In a snow plow's swing frame this cross beam joins the upright pivot to two hinge forks, and a blow on the blade's end pushes one fork back with 22 kN. Measured from the pivot axis, each fork has two 8 mm plates, centred 334 and 390 mm out, that the beam passes through; a pivot plate under the beam supports it to 138 mm each side, and stop pads 50 mm wide and 44 mm high sit flat on its rear face at 240 mm, taking up to 34 kN. The beam has to fit between the pivot tube, whose front is 30 mm ahead of the axis, and the blade's ribs, 106 mm ahead. Salted slush is normal; 1,000 are built each year.

Bending decides the section. The fork's middle is 362 mm out and the pivot plate stops at 138, so the free lever is 224 mm and the moment 22 kN x 0.224 m = 4.9 kNm.

A 60 x 60 x 4 mm tube would see about 340 MPa, too close to the yield of S355. A 70 x 70 x 6 mm tube has a section modulus of about 27,200 mm³ and sees 181 MPa. It also fits the 76 mm between pivot tube and ribs.

The tube's outer corners have a radius of 12 mm, which leaves a flat 46 mm high for the 44 mm stop pads.

I saw it square to 798 mm. That puts each end 5 mm outside the outer fork plate, enough of a ledge for a weld all round. It needs no drilling. It is welded into the frame and powder coated, and plugs close the open ends against slush.

CAD program (OpenSCAD, mm):

```openscad
// Lower beam. X runs along it; the origin is the tube's centre, 66 mm ahead of the pivot axis.

$fn = 96;

HINGE_X = 362;
HINGE_GAP = 48;
LOW_BEAM_W = 70;
LOW_BEAM_WALL = 6;
UPRIGHT_T = 8;
FORK_W = HINGE_GAP + 2 * UPRIGHT_T;
LOW_BEAM_L = 2 * HINGE_X + FORK_W + 10;
width = LOW_BEAM_W;
height = LOW_BEAM_W;
wall = LOW_BEAM_WALL;
length = LOW_BEAM_L;

module rounded_rect(size, r) {
    offset(r = r)
        offset(delta = -r)
            square(size, center = true);
}

module bore() {
    rounded_rect([height - 2 * wall, width - 2 * wall], wall);
}

module tube() {
    rotate([0, 90, 0])
        linear_extrude(height = length, center = true)
            difference() {
                rounded_rect([height, width], 2 * wall);
                bore();
            }
}

tube();
```
